Grippers and spray heads are bolted to the end of a 50 kg foundry robot through this part, which must offer them the ISO 9409-1-100-6-M8 pattern. Behind it is the output of a reducer. From that face as datum, a 40 mm spigot stands 4 mm high with a grease plug in its middle that must stay reachable. Eight M6 threads, 12 mm deep, lie on a 78 mm circle, the first 22.5° from a dowel hole, 5 mm across, at 39 mm from the axis. The reducer's lip seal lies at radii of 46 to 50.5 mm and must not be fouled by chips or long screws. Peak torque is 375 N m. For zeroing, a 6 mm gauge pin enters the rim from the side opposite the dowel. Spray and wash water reach it; 300 a year.

The standard gives the front: 125 mm outside, a 63 mm recess, six M8 on a 100 mm circle and an 8 mm pin hole.

Tools are changed often, so the threads are in steel: C45 turned from bar, then drilled, phosphated and oiled. Phosphate alone does not keep wash water from rusting the steel, so the rim, the recess and the holes get fresh rust-preventive oil at each tool change; the back is wiped clean before it is fitted, and the front before each tool is bolted on, since both must grip. It is 17 mm thick. The M8 threads and the pin hole are blind and 10 mm deep, because the seal lies right behind them; the tap drill's point still leaves almost 2 mm.

A bore of 40.02 mm centres the flange on the spigot and leaves the grease plug open from the front. A 5 mm hole in the back, 6 deep, takes the dowel that sets the angle.

The M6 heads sink into counterbores 7 mm deep, below the tool's face. Friction carries the torque: 375 N m / (8 × 0.039 m × 0.12) = 10 kN a screw, which calls for class 10.9 or better. The gauge hole in the rim is 8 mm deep.

The model, in build123d:

```python
"""Tool flange."""

import math
from collections import namedtuple
from build123d import *

PITCH = {3: 0.5, 4: 0.7, 5: 0.8, 6: 1, 8: 1.25, 10: 1.5, 12: 1.75, 16: 2}
CLEARANCE = {3: 3.4, 4: 4.5, 5: 5.5, 6: 6.6, 8: 9, 10: 11, 12: 13.5, 16: 17.5, 20: 22}
DRILL_POINT = 140
Reducer = namedtuple("Reducer", "name sold grams ratio flange pilot nose body head spigot bolts out_bolts dowel bore drive races section seal")


def polar(r, degrees):
    return r * math.cos(math.radians(degrees)), r * math.sin(math.radians(degrees))


def ring(across, count, first=0):
    return [polar(across / 2, first + 360 * k / count) for k in range(count)]


def rect(u0, u1, v0, v1, r=0):
    return [(u0, v0, r), (u1, v0, r), (u1, v1, r), (u0, v1, r)]


def facing(origin, way, x_dir=None):
    """A place on a face, with z pointing out of the metal."""
    return Plane(origin, x_dir or ((0, 1, 0) if abs(way[0]) > 0.9 else (1, 0, 0)), way).location


def outline(plane, corners):
    """A closed sketch through corners (u, v) or (u, v, radius)."""
    points, runs, edges = [Vector(c[0], c[1]) for c in corners], [], []
    for k, (corner, point) in enumerate(zip(corners, points)):
        back, on = (points[k - 1] - point).normalized(), (points[(k + 1) % len(points)] - point).normalized()
        r, half = corner[2] if len(corner) > 2 else 0, math.radians(back.get_angle(on)) / 2
        runs.append((point + back * (r / math.tan(half)), point + (back + on).normalized() * (r / math.sin(half) - r), point + on * (r / math.tan(half))) if r else (point,))
    for run, following in zip(runs, runs[1:] + runs[:1]):
        if len(run) > 1:
            edges.append(Edge.make_three_point_arc(*run))
        if (following[0] - run[-1]).length > 1e-6:
            edges.append(Edge.make_line(run[-1], following[0]))
    face = Face(Wire(edges))
    return plane * (face if face.normal_at().Z > 0 else -face)


FLIP = Rot(180, 0, 0)
REDUCER_6 = Reducer("Reducer 6", "cycloidal reducer size 120, ratio 47, 150 N m, with main bearings and lip seal", 3300, 47,
                    (124, 16), (96, -39), (124, 16), (76, -34), (92, 4, 18), (40, 22), (ring(112, 8, 22.5), 5, 5.5), (ring(78, 8, 22.5), 6, 12), ((39, 0), 5),
                    [(12.6, -34), (12.6, 0), (2.5, 0), (2.5, 22)], [(0, -1), (12.5, -1), (12.5, -89), (10, -89), (10, -103), (7.5, -103), (7.5, -124), (0, -124)], (-30, -8), (68, 84, 8), 101)
SLIP = 0.02
WIDE_SLIP = 0.04
LEAD = 0.8
GLAND_DEPTH = 0.8
TOOL_D, TOOL_T, TOOL_RECESS, TOOL_HOLES, TOOL_PIN = 125, 17, (63, 6), ring(100, 6, 30), (50, 0)
TOOL_DEPTH = 10  # the tool's threads and its pin hole are blind, since the reducer's seal lies behind them
Holes = namedtuple("Holes", "name at spots d depth kind through sink pitch", defaults=("drill", False, None, 0))
Seat = namedtuple("Seat", "name at d depth fit lead", defaults=(False, 0))
Groove = namedtuple("Groove", "name at bore cord width", defaults=(2, 3))  # for an O-ring


def tapped(name, at, spots, size, depth, through=False, pitch=None):
    return Holes(name, at, spots, size, depth, "tap", through, None, pitch or PITCH[size])


def clear(name, at, spots, size, depth, sink=None):
    return Holes(name, at, spots, CLEARANCE[size], depth, "drill", True, sink)


def reamed(name, at, spots, d, depth, through=False):
    return Holes(name, at, spots, d, depth, "ream", through)


def pilot_drill(holes):
    """Diameter, and depth at that diameter, of the drill that makes these holes or goes before their tap or reamer."""
    d = {"tap": round(holes.d - holes.pitch + 0.01, 1), "ream": holes.d - 0.2}.get(holes.kind, holes.d)
    return d, holes.depth + (0 if holes.through else {"tap": math.ceil(2.5 * holes.pitch), "ream": 0.5}.get(holes.kind, 0))


def cutter(feature):
    """The room that one hole, seat or groove takes, along -z from the origin."""
    if isinstance(feature, Groove):
        return Solid.revolve(outline(Plane.XZ, rect(feature.bore / 2, feature.bore / 2 + feature.width, -GLAND_DEPTH * feature.cord, 1)), 360, Axis.Z)
    r = feature.d / 2
    if isinstance(feature, Seat):
        steps = [(r + feature.lead, 0), (r, -feature.lead), (r, -feature.depth)] if feature.lead else [(r, 0), (r, -feature.depth)]
        tip = -feature.depth
    else:
        (drill, deep), sink = pilot_drill(feature), feature.sink
        steps = [(sink[0] / 2, 0), (sink[0] / 2, -sink[1]), (r, -sink[1])] if sink else [(r, 0)]
        steps += [(r, -feature.depth)] + [(drill / 2, -feature.depth), (drill / 2, -deep)] * (deep > feature.depth)
        tip = -deep - (0 if feature.through else drill / 2 / math.tan(math.radians(DRILL_POINT / 2)))
    return Solid.revolve(outline(Plane.XZ, [(0, 1), (steps[0][0], 1), *steps, (0, tip)]), 360, Axis.Z)


def machine(*features):
    """Takes holes and seats out of the part that is being built."""
    for feature in features:
        room = cutter(feature)
        add([room.moved(feature.at * Pos(*spot)) for spot in getattr(feature, "spots", [(0, 0)])], mode=Mode.SUBTRACT)


def pilot_seat(name, at, d, depth):
    return Seat(name, at, d + (SLIP if d <= 100 else WIDE_SLIP), depth, True, LEAD)


def output_seat(at, reducer, gap=0.2, through=0):
    """Pilot and dowel hole in the link that a reducer drives; the spigot ends a gap short of the pilot's floor."""
    ((u, v), pin), (d, z) = reducer.dowel, reducer.spigot
    return [pilot_seat("output pilot", at, d, z - reducer.head[2] + gap), reamed("dowel hole", at, [(u, -v)], pin, through or pin + 1, bool(through))]


def zero_hole(at):
    """Each axis has one on either side of its joint, drilled in a jig from the link's pilot and dowel hole. A two-pin gauge drops into both in the zero pose."""
    return reamed("zero hole", at, [(0, 0)], 6, 8)


TOOL_FACE = Pos(0, 0, TOOL_T)
TOOL_CUTS = {"face": [clear("output screws", TOOL_FACE, REDUCER_6.out_bolts[0], 6, TOOL_T, (11, 7)), tapped("tool screws", TOOL_FACE, TOOL_HOLES, 8, TOOL_DEPTH),
                      reamed("tool pin", TOOL_FACE, [TOOL_PIN], 8, TOOL_DEPTH)],
             "back": [output_seat(FLIP, REDUCER_6)[1]], "jig": [zero_hole(facing((-TOOL_D / 2, 0, TOOL_T / 2), (-1, 0, 0)))]}


def tool_flange_section():
    r, bore, recess, floor = TOOL_D / 2, (REDUCER_6.spigot[0] + SLIP) / 2, TOOL_RECESS[0] / 2, TOOL_T - TOOL_RECESS[1]
    return [(bore + LEAD, 0), (r - LEAD, 0), (r, LEAD), (r, TOOL_T - LEAD), (r - LEAD, TOOL_T), (recess + 0.5, TOOL_T), (recess, TOOL_T - 0.5), (recess, floor), (bore, floor), (bore, LEAD)]


with BuildPart() as flange:
    revolve(outline(Plane.XZ, tool_flange_section()), Axis.Z)
    machine(*sum(TOOL_CUTS.values(), []))

result = flange.part
```
